Design the inside of a delivery robot's upper compartment, together with the face around its mouth: at least 20 litres, carrying 10 kg, easy to wipe. From the floor point under the robot's middle (x across, y rearward, z up, mm), a door that covers z 542 to 924 slides down before it, and the door's steel frame sweeps a plane at y -235. The robot's plan is 420 x 490 with 80 mm corners; the door wraps round the front corners to y -168, and its frame follows them 10 inside the plan. A deck at z 641 supports the floor on 6 mm foam pads at (±70, 30), which the floor squeezes to just over 4; its front flange, at y -225, has M4 threads at x ±100, z 622. The rear panel's face is at y 200, with fixing holes at x ±95, z 680 and 880. Side plates stand at x ±162, and the deck above starts at z 916 behind y -226. A loose sill bar is fixed from below at x ±120, y -223, and a lamp's lead passes the back at z 870. We need 3,000 a year.

One ABS moulding forms both the tub and the face, so there is no joint between them to catch dirt. The sill bar's foot leaves one seam on the floor, just behind the mouth.

The face lies at y -233, 2 mm behind the door's sweeping frame. Its two front screws sit in wells 5 mm deep, which keep their heads out of that path; the wells' 3 mm floors rest on the deck's flange. The tub is 300 wide and 266 high at the mouth and about 415 deep, which gives some 32 litres. It narrows by 0.6° a side toward the back, so that so deep a tub leaves its core without losing much room.

Tub walls are 3.5 mm and the face is 3 mm. The tub's long inside corners are rounded for wiping, with a radius of 20 mm at the mouth and about 16 mm at the back, and the mouth is rounded to 3 mm. Four bosses reach back to the rear panel. The pads carry the floor's load into the deck.

The two sill holes run across the mould's pull, so they are drilled afterwards.

The model, in build123d:

```python
"""Bay liner."""

import math
from build123d import *

X, Y, Z = Vector(1, 0, 0), Vector(0, 1, 0), Vector(0, 0, 1)
SIDES = (1, -1)
ON_END = (Align.CENTER, Align.CENTER, Align.MIN)
HALF_W, HALF_L, CORNER = 210, 245, 80
WALL = 3  # of the face
RIB, ROOT, SPRUE = 1.8, 0.8, 4.5
COVE = WALL / 2  # in the inside corners between two walls
DRAFT, LONG_DRAFT = 1, 0.6  # the second on the tub's deep sides
STEP = 12  # the face lies back from the robot's plan by this, so that the door can pass over it
WRAP = 168  # the face wraps round both front corners as far as y = -WRAP
LIP = 5  # depth of a panel's lips; this face has none
DOOR_FOOT, DOOR_TOP = 542, 924
BAY_HALF, BAY_Z, BAY_BACK, LAMP_Z = 150, (646, 912), 185, 870
SILL_SCREWS, SILL_DEEP = [(s * 100, 622) for s in SIDES], 8
SILL_BAR_Y = -223
SILL_BAR_SCREW_X = 120
LINER_BOSSES = [(s * 95, z) for s in SIDES for z in (680, 880)]
LINER_WALL, LINER_SPRUE = 3.5, (0, BAY_BACK, 740)
POST = 20
POST_Y = (-145, 190)
BULKHEAD_Y = POST_Y[1] + POST / 2
CLEAR = {3: 3.4, 3.5: 4, 4: 4.5, 5: 5.5, 6: 6.6, 8: 9}
BOSS, PILOT = 7, 2.8  # for 3.5 mm thread-forming screws


def slope(degrees):
    return math.tan(math.radians(degrees))


def about(middle, size):
    return middle - size / 2, middle + size / 2


def block(xs, ys, zs, mode=Mode.ADD):
    """A box between three pairs of coordinates."""
    with Locations(tuple(sum(pair) / 2 for pair in (xs, ys, zs))):
        Box(*(abs(b - a) for a, b in (xs, ys, zs)), mode=mode)


def pins(points, way, d, length, draft=0, mode=Mode.ADD):
    """Round bosses that start at the points with the diameter d and narrow by the draft along way."""
    with Locations(*[Plane(p, z_dir=way).location for p in points]):
        if draft:
            Cone(d / 2, d / 2 - length * slope(draft), length, align=ON_END, mode=mode)
        else:
            Cylinder(d / 2, length, align=ON_END, mode=mode)


def holes(points, way, d, depth, draft=0):
    pins(points, way, d, depth, draft, Mode.SUBTRACT)


def screw_bosses(points, way, length, outside=BOSS, core=PILOT):
    """Cored bosses, from their seats at the points along way into the wall."""
    pins(points, way, outside, length + 1, -0.5)
    holes(points, way, core, length, 0.5)


def wells(points, way, depth, screw=4):
    """Pockets that sink a screw's seat from the outer face at the points down to the frame."""
    mouth = 10 + 2 * depth * slope(DRAFT)
    pins([Vector(p) + way for p in points], way, mouth + 4.5, depth - 1, DRAFT)
    holes(points, way, mouth, depth - WALL, DRAFT)
    holes(points, way, CLEAR[screw], depth)


def round_roots(body, point, way):
    """Fillets at the feet of the ribs and bosses that stand along way on the flat wall through the point."""
    wall = Plane(point, z_dir=way)
    faces = [f for f in body.faces().filter_by(wall) if abs(wall.to_local_coords(f.center()).Z) < 0.001]
    feet = [w for f in faces for w in f.inner_wires() if body.part.distance_to(w.position_at(0.1) + way * ROOT) < ROOT / 4]
    fillet([e for w in feet for e in w.edges()], ROOT)


def tapered(xs, ys, zs, way, draft=DRAFT, radius=0):
    """A box that has its full size at the start and narrows by the draft along way, which is an axis."""
    spans, k = (xs, ys, zs), [abs(v) for v in way].index(1)
    start = [sum(pair) / 2 for pair in spans]
    start[k] = min(spans[k]) if sum(way) > 0 else max(spans[k])
    sizes = [abs(b - a) for a, b in spans]
    with BuildPart() as part:
        with BuildSketch(Plane(tuple(start), x_dir=(X, Y, Z)[(k + 1) % 3], z_dir=way)) as section:
            Rectangle(sizes[(k + 1) % 3], sizes[(k + 2) % 3])
            if radius:
                fillet(section.vertices(), radius)
        extrude(amount=sizes[k], taper=draft)
    return part.part


def prism(inset, zs, draft=0):
    """The robot's plan, drawn in by inset, between two heights."""
    with BuildPart() as part:
        with BuildSketch(Plane.XY.offset(zs[0])):
            RectangleRounded(2 * (HALF_W - inset), 2 * (HALF_L - inset), CORNER - inset)
        extrude(amount=zs[1] - zs[0], taper=draft)
    return part.part


def wrap_panel(inset, zs, end, lips=2, blend=0):
    """A panel over the front (end = -1) or the back (end = 1) that wraps round both corners; it has no lip, one at its foot, or one at each end."""
    with BuildPart() as panel:
        add(prism(inset, zs))
        if blend:
            fillet(panel.faces().filter_by(Plane.XY).edges(), blend)
        add(prism(inset + WALL, zs), mode=Mode.SUBTRACT)
        block((-HALF_W, HALF_W), (end * WRAP, -end * HALF_L), zs, Mode.SUBTRACT)
        inner = end * (HALF_L - inset - WALL)
        for z in (zs[0] + WALL, zs[1] - WALL)[:lips]:
            add(tapered(about(0, 2 * (HALF_W - CORNER - WALL)), (inner + end, inner - end * LIP), about(z, RIB), -end * Y))
    return panel.part


def bay_body(grow):
    """The upper bay's room, grown all round."""
    mouth = -HALF_L + STEP
    with BuildPart() as room:
        add(tapered(about(0, 2 * (BAY_HALF + grow)), (mouth, BAY_BACK - LINER_WALL + grow), (BAY_Z[0] - grow, BAY_Z[1] + grow), Y, LONG_DRAFT, 20 + grow))
        fillet(room.faces().sort_by(Axis.Y)[-1].edges(), 5 + grow)
    return room.part


def front_edges(liner, body):
    """The edges in which a body's skin meets the fascia."""
    return liner.edges().filter_by(lambda e: e.bounding_box().max.Y < -WRAP and body.shell().distance_to(e.position_at(0.5)) < 0.001)


def liner_moulding():
    zs, tub, room = (DOOR_FOOT, DOOR_TOP - 2), bay_body(LINER_WALL), bay_body(0)
    with BuildPart() as liner:
        add(tub)
        add(prism(STEP + 1, zs), mode=Mode.INTERSECT)
        add(wrap_panel(STEP, zs, -1, lips=0))
        fillet(front_edges(liner, tub), COVE)  # where the tub meets the fascia
        add(room, mode=Mode.SUBTRACT)
        fillet(front_edges(liner, room), WALL)  # the bay's mouth
        wells([(x, -HALF_L + STEP, z) for x, z in SILL_SCREWS], Y, SILL_DEEP)
        screw_bosses([(x, BULKHEAD_Y, z) for x, z in LINER_BOSSES], -Y, BULKHEAD_Y - BAY_BACK)
        pins([LINER_SPRUE], Y, SPRUE + 1, BULKHEAD_Y - BAY_BACK, DRAFT)  # stub of the sprue
        holes([(0, BAY_BACK, LAMP_Z)], -Y, 8, LINER_WALL, DRAFT)  # lead of the bay lamp
        round_roots(liner, (0, BAY_BACK, 0), Y)
        round_roots(liner, (0, -HALF_L + STEP + WALL, 0), Y)
    return liner.part


BAY_FLOOR = Location((0, -HALF_L + STEP, BAY_Z[0]), (LONG_DRAFT, 0, 0))
SILL_BAR_PLANE = Plane(BAY_FLOOR * Pos(0, SILL_BAR_Y + HALF_L - STEP, 0))
SILL_BAR_SCREWS = [SILL_BAR_PLANE.from_local_coords((s * SILL_BAR_SCREW_X, 0, -LINER_WALL)) for s in SIDES]

with BuildPart() as liner:
    add(liner_moulding())
    holes(SILL_BAR_SCREWS, SILL_BAR_PLANE.z_dir, CLEAR[3.5], LINER_WALL + 1)

result = liner.part
```
